A flexible copper lead, 50 mm wide, joins the moving contact to the lower terminal inside a cast epoxy column at 24 kV. It needs a space in front of the column's 94 mm bore. The bore's mould core is plain and draws downward, so a separate shell must keep this space free of resin and is cast in.

Heights count from the column's foot, depths forward from its axis. The terminal is a 70 mm round block at height 205 whose inner end is 61 mm forward. It must stay covered below 217 mm. The lead comes up the bore, moves forward to 52.5 mm with its lower end at 183 mm, rises to 218 mm and goes on to the terminal. Its loop tops out at 277 mm and rises another 6 mm as the contact closes.

The shell must stay below 293 mm, where the interrupter's sleeve begins, above 163 mm, and behind the column's front at 80 mm. 1,500 a year.

The lead's way in sets the shape: a channel first, then a deeper pocket above a ledge. No downward core could leave that pocket, hence a shell. It is epoxy, pressure-gelled like the column around it, so both bond and expand alike.

The channel starts at 178 mm and reaches 53 mm forward, 0.5 mm more than the lead needs there. At 217 mm it steps out to 64 mm. This ledge lets the lead pass over with 1 mm to spare, and the terminal below it stays behind resin. The room ends at 286 mm at the bore and stays at least 2.5 mm above the loop's highest point, and its 56 mm width leaves 3 mm on each side of the lead.

Walls are 3 mm all round, enough once the cast resin has set behind them. Until then they are too weak to stand hollow: at some 0.2 MPa the gelling resin pushes the pocket's front inward with about 560 N, in a mould at about 140 °C, where epoxy has gone soft. So while the column is cast, a loose aluminium block fills the room, flush with the core, which backs it. Once the core is out, the block is drawn back into the bore and down. It is a tool of the column's mould, cut to this room, so the program leaves it out. The shell is needed all the same: bonded round the terminal, it keeps resin from creeping between block and terminal onto the lead's seat. The side toward the bore is open and follows the 94 mm core, which closes it during casting. The front is cut out to fit the round terminal, whose end stands 3 mm into the pocket, bare for the lead to seat on.

The sides, floor, ledge and roof run up to 26 mm along the draw, and without draft would grip both the shell's own mould and the block. So they have 1 degree, inside and out, widening toward the bore. Sides, floor and ledge are measured in line with the terminal's end, 61 mm forward, so that the ledge meets the terminal at 217 mm. From there to the bore they widen by under 0.5 mm a side, which the room around the shell allows. The roof keeps its 286 mm at the bore, which ends at that height too, or the block would catch on the bore's end. It falls toward the front instead, by under 0.5 mm, and still leaves 2.5 mm above the loop.

CAD program (FreeCAD, mm):

```python
"""Lead niche. Bonded to the lower terminal and cast in, it lies against the mould's plain core and keeps the lead's room free."""

import FreeCAD as App
import Part
from FreeCAD import Vector

LOWER_Z = 205
FACE_Y = 112
FACE_T = 12
SEAT_Y = FACE_Y - FACE_T
TERMINAL_D = 70
TERMINAL_HEAD = 24
NOSE_Y = 61
ROOM_R, ROOM_H, CHANNEL_W, CHANNEL_R, NICHE_WALL = 47, 286, 56, 3, 3
CHANNEL_Z, CHANNEL_Y, LEDGE_Z, POCKET_Y = 178, 53, 217, 64
DRAFT = 0.0175  # 1 degree: the shell leaves its own mould, and the block that fills it during casting leaves the shell
MOUTH_Y = 37  # the roof has its full height here, where the sides meet the bore


def rims(shape, heights):
    """The circular edges of a turned shape at the given heights along Y."""
    return [e for e in shape.Edges
            if isinstance(e.Curve, Part.Circle) and any(abs(e.Curve.Center.y - y) < 0.01 for y in heights)]


def lower_terminal_bar():
    r, middle = TERMINAL_D / 2, TERMINAL_HEAD - SEAT_Y
    # the waist keys it into the resin
    waist = [(r, middle - 7), (r - 2, middle - 3), (r - 2, middle + 3), (r, middle + 7)]
    corners = [(0, -SEAT_Y), (r, -SEAT_Y), *waist, (r, -NOSE_Y), (0, -NOSE_Y), (0, -SEAT_Y)]
    profile = Part.Face(Part.makePolygon([Vector(x, y, 0) for x, y in corners]))
    bar = profile.revolve(Vector(0, 0, 0), Vector(0, 1, 0), 360)
    bar = bar.makeFillet(2, rims(bar, [y for _, y in waist]))
    return bar.makeFillet(2.5, rims(bar, [-NOSE_Y]))


def lead_room(wall):
    """The room that the lead takes in front of the bore, grown by a wall: the channel by which it comes up, and its pocket above the ledge.
    It widens toward the bore; sides, floor and ledge are measured at the terminal's end."""
    side, roof = CHANNEL_W / 2 + wall, ROOM_H + wall - DRAFT * (NOSE_Y - MOUTH_Y)
    parts = []
    for z, reach in ((CHANNEL_Z, CHANNEL_Y), (LEDGE_Z, POCKET_Y)):
        depth, floor = reach + wall, z - wall
        front, back = DRAFT * (NOSE_Y - depth), DRAFT * NOSE_Y  # what the draft adds to each face at either end
        box = Part.makeWedge(-side - front, -depth, floor - front, floor - back, -side - back,
                             side + front, 0, roof + front, roof + back, side + back)
        corners = [e for e in box.Edges
                   if abs(e.CenterOfMass.x) > side + front - 0.01 and e.CenterOfMass.y < -depth + 0.01]
        parts.append(box.makeFillet(CHANNEL_R + wall, corners))
    channel, pocket = parts
    bore = Part.makeCylinder(ROOM_R, ROOM_H + 2 * wall + 1)  # past the roof, which rises toward the axis
    return channel.fuse(pocket).removeSplitter().cut(bore)


outside, inside, terminal = lead_room(NICHE_WALL), lead_room(0), lower_terminal_bar()
niche = outside.cut(inside)
niche = niche.cut(terminal.translated(Vector(0, 0, LOWER_Z)))

result = niche.removeSplitter()
Part.show(result)
```
